One link joins two servos at right angles, at a small humanoid's left hip and right shoulder. Datum: the first servo's shaft axis, in the plane 12 mm beyond the face that its ears rest on; z along the shaft, away from that servo.

On the shaft sits a disc, 20 across, from z 2.1 to 4.6, with four M3 threads on a circle of 14. The body that holds this servo ends at z -4.

The second servo turns about an axis at z 34, square to the shaft and offset 4.8 sideways, outward at the hip and down at the shoulder. Its cradle is 40 long on that axis, with its middle 8 behind the shaft. In front it has a splined arm horn, whose 2 mm plate starts 25.4 from the middle. Behind, a 6.5 bush can be screwed on. The horn must shift 3.45 to pass the spline. The cradle's short end sweeps a radius of 22.9.

Both servos stall at 1.08 N m. We need 40 a year.

A U-shaped fork holds the second servo at both ends, so its shaft doesn't carry the limb alone. The cheeks are 3.2 mm thick and 47.2 mm apart inside. That leaves 3.6 mm behind the cradle for the 3.45 mm shift.

The 4.8 mm offset over 34 mm is a slant of 8 degrees, so the base is tilted by that much to straight cheeks.

One cheek has a recess for the horn, with 0.25 mm of play for epoxy, and the recess takes the torque. The other has a countersunk 6.8 mm hole for the bush.

The base is 4.8 mm thick, with a boss that leaves 3 mm of plastic under the disc's screw heads. Those heads end 24 mm from the second axis, 1.1 mm clear of the cradle's sweep.

It is filament-printed ABS with the U lying on the bed. The layers then run round the corners, where the fork bends.

The model, in CadQuery:

```python
"""Link A."""

import math
import cadquery as cq

CASE_DOWN = 26.7
CASE_UP = 10
COLLAR_TOP = 11.6
SPLINE_TOP = 15.4
HORN_BARREL_D = 8.4
HORN_TOP = 17.4
HORN_SEAT = 16.6
HORN_HUB_D = 12.6
HORN_L = 13
HORN_ROOT_W = 10
HORN_TIP_W = 5.6
HORN_TIP_R = 1.8
HORN_BLEND = 6
HORN_SCREW_AT = 7.3
DISC_D = 20
DISC_PCD = 14
DISC_SCREWS = [(DISC_PCD / 2 * math.cos(math.radians(a)), DISC_PCD / 2 * math.sin(math.radians(a))) for a in range(45, 360, 90)]
GAP, LEAD_IN, HORN_PLAY = 0.3, 0.4, 0.25  # a horn's play is the printer's whole scatter, so that it always seats
CLEAR = 3.3
HEAD_ROOM = 6.2
INSERT_D = 3
DISC_GRIP, DISC_BOSS_D = 3, 30  # the boss through which a disc is screwed on
PLATE_T = 3
PLATE_IN = CASE_DOWN + GAP
CRADLE_BACK = PLATE_IN + PLATE_T
EAR_AT = (CRADLE_BACK - CASE_UP) / 2  # from the middle of a limb to its servo's ears
CHEEK_T, CHEEK_EDGE, FORK_OUT, SEAT_AT, PAD_D = 3.2, 0.5, 26.8, 12, 7
FORK_IN = FORK_OUT - CHEEK_T
BASE_T = FORK_OUT - EAR_AT - SEAT_AT
DISC_SEAT = HORN_SEAT + DISC_GRIP  # under the heads of a disc's screws
PIVOT_HOLE = 6.8
BUSH_HEAD, BUSH_RIM = 1, 0.4  # a sunk head, so much larger in radius than the pin, keeps the cheek on it
LINK_R, NOSE_BACK, LINK_H, LINK_SLANT, LINK_AHEAD, LINK_FILLET = 12.2, 3, 34, 8, 8, 2


def placed(tool, plane):
    """A tool, moved from the XY plane to the given one."""
    return tool.val().moved(cq.Location(plane))


def turned(*points):
    """A solid of revolution about z, from its outline in x and z."""
    return cq.Workplane("XZ").polyline(points).close().revolve(360, (0, 0, 0), (0, 1, 0))


def bore(d, deep):
    """A hole with a lead-in, from z = 0 down."""
    return turned((0, 0), (0, -deep), (d / 2, -deep), (d / 2, -LEAD_IN), (d / 2 + LEAD_IN, 0))


def horn_outline(play=0):
    hub, root, tip, end = HORN_HUB_D / 2 + play, HORN_ROOT_W / 2 + play, HORN_TIP_W / 2 + play, HORN_L + play
    return (
        cq.Sketch()
        .circle(hub)
        .polygon([(0, -root), (end, -tip), (end, tip), (0, root), (0, -root)])
        .clean()
        .vertices(">X")
        .fillet(HORN_TIP_R + play)
        .reset()
        .vertices("<X")
        .fillet(HORN_BLEND - play)
        .reset()
    )


def horn_pocket():
    """What a horn needs in a cheek: recess, hole for its barrel, hole for its screw's insert. Epoxy fills the play, so that the flanks carry the torque without backlash."""
    mouth = FORK_OUT - EAR_AT
    recess = (
        cq.Workplane("XY", origin=(0, 0, SPLINE_TOP))
        .placeSketch(horn_outline(HORN_PLAY))
        .extrude(HORN_TOP - SPLINE_TOP)
    )
    flare = (
        cq.Workplane("XY", origin=(0, 0, mouth - GAP))
        .placeSketch(
            horn_outline(HORN_PLAY),
            horn_outline(HORN_PLAY + GAP).moved(cq.Location(cq.Vector(0, 0, GAP))),
        )
        .loft(ruled=True)
    )
    barrel = bore(HORN_BARREL_D + 2 * HORN_PLAY, SPLINE_TOP - COLLAR_TOP).translate((0, 0, SPLINE_TOP))
    screw_hole = (
        cq.Workplane("XY", origin=(HORN_SCREW_AT, 0, SPLINE_TOP))
        .circle(INSERT_D / 2)
        .extrude(-(SPLINE_TOP - CASE_UP))
    )
    return recess.union(flare).union(barrel).union(screw_hole)


def horn_seat(link, plane):
    """A link with a horn's seat; the plane is the servo's, with x along the horn's arm."""
    rise = FORK_IN - EAR_AT - SEAT_AT
    # a boss for the insert inside the thin cheek
    pad = cq.Workplane(obj=cq.Solid.makeCone(PAD_D / 2, PAD_D / 2 + rise, rise, cq.Vector(HORN_SCREW_AT, 0, SEAT_AT)))
    return link.union(placed(pad, plane)).cut(placed(horn_pocket(), plane))


def octagon(play):
    """The corners of a disc's recess, with flats across x and y."""
    r = (DISC_D / 2 + play) / math.cos(math.pi / 8)
    return [(r * math.cos(math.radians(a + 180 / 8)), r * math.sin(math.radians(a + 180 / 8))) for a in range(0, 360, 45)]


def disc_pocket():
    """What a disc needs: a recess toward the servo, with eight sides so that it prints lying, and holes for the five screws."""
    recess = (
        cq.Workplane("XY", origin=(0, 0, SEAT_AT))
        .polyline(octagon(HORN_PLAY + GAP))
        .close()
        .workplane(offset=GAP, origin=(0, 0, 0))
        .polyline(octagon(HORN_PLAY))
        .close()
        .loft(ruled=True)
    )
    straight = (
        cq.Workplane("XY", origin=(0, 0, SEAT_AT + GAP))
        .polyline(octagon(HORN_PLAY))
        .close()
        .extrude(HORN_SEAT - SEAT_AT - GAP)
    )
    screws = (
        cq.Workplane("XY", origin=(0, 0, DISC_SEAT))
        .pushPoints(DISC_SCREWS)
        .circle(CLEAR / 2)
        .extrude(-DISC_GRIP)
    )
    head_hole = bore(HEAD_ROOM, DISC_GRIP).translate((0, 0, DISC_SEAT))
    return recess.union(straight).union(head_hole).union(screws)


def disc_seat(link, plane, within):
    """A link with a disc's seat, under a boss that stays within a solid; the plane is the servo's."""
    foot = SEAT_AT + BASE_T
    cone = cq.Workplane(obj=cq.Solid.makeCone(DISC_BOSS_D / 2, DISC_D / 2 + GAP, DISC_SEAT - foot, cq.Vector(0, 0, foot)))
    boss = cq.Workplane(obj=placed(cone, plane)).intersect(within)
    return link.union(boss).cut(placed(disc_pocket(), plane))


def headed_pin(d, length):
    """A pin with a sunk head at z = 0."""
    return turned((0, 0), (0, -length), (d / 2, -length), (d / 2, -BUSH_RIM - BUSH_HEAD), (d / 2 + BUSH_HEAD, -BUSH_RIM), (d / 2 + BUSH_HEAD, 0))


def fork_ends(link, plane):
    """The horn's seat in one cheek, and in the other the pivot's hole, countersunk for the bush's head."""
    pivot = cq.Plane(plane.origin - plane.zDir * (FORK_OUT + EAR_AT), plane.xDir, plane.zDir * -1)
    return horn_seat(link, plane).cut(placed(headed_pin(PIVOT_HOLE, CHEEK_T), pivot))


def roll_plane(lead, z=0):
    """A servo whose shaft points forward, in the middle of a limb."""
    return cq.Plane((0, -EAR_AT, z), lead, (0, -1, 0))


def make_link_a():
    """Left hip and right shoulder. The origin is on the second servo's axis, midway between the cheeks; z runs along them to the slanted base, so against the brief's z and 8 degrees off it."""
    slant = math.radians(LINK_SLANT)
    up = cq.Vector(math.sin(slant), 0, math.cos(slant))
    base = cq.Vector(0, 0, LINK_H / math.cos(slant))
    rise = LINK_R * math.tan(slant)
    blank = (
        cq.Workplane("XZ")
        .moveTo(-LINK_R, NOSE_BACK)
        .threePointArc((0, NOSE_BACK - LINK_R), (LINK_R, NOSE_BACK))
        .lineTo(LINK_R, base.z - rise)
        .lineTo(-LINK_R, base.z + rise)
        .close()
        .extrude(FORK_OUT, both=True)
        .faces("|Y")
        .edges()
        .chamfer(CHEEK_EDGE)
    )
    inside = (
        cq.Workplane("XY")
        .box(2 * LINK_H, 2 * FORK_IN, 2 * LINK_H)
        .edges("|X")
        .fillet(LINK_FILLET)
        .translate((0, 0, -BASE_T - LINK_H))
        .rotate((0, 0, 0), (0, 1, 0), LINK_SLANT)
        .translate(base)
    )
    link = fork_ends(blank.cut(inside), roll_plane((0, 0, 1)))
    disc_plane = cq.Plane(base + up * SEAT_AT - cq.Vector(0, LINK_AHEAD, 0), (0, 1, 0), up * -1)
    return disc_seat(link, disc_plane, blank)


result = make_link_a()
```
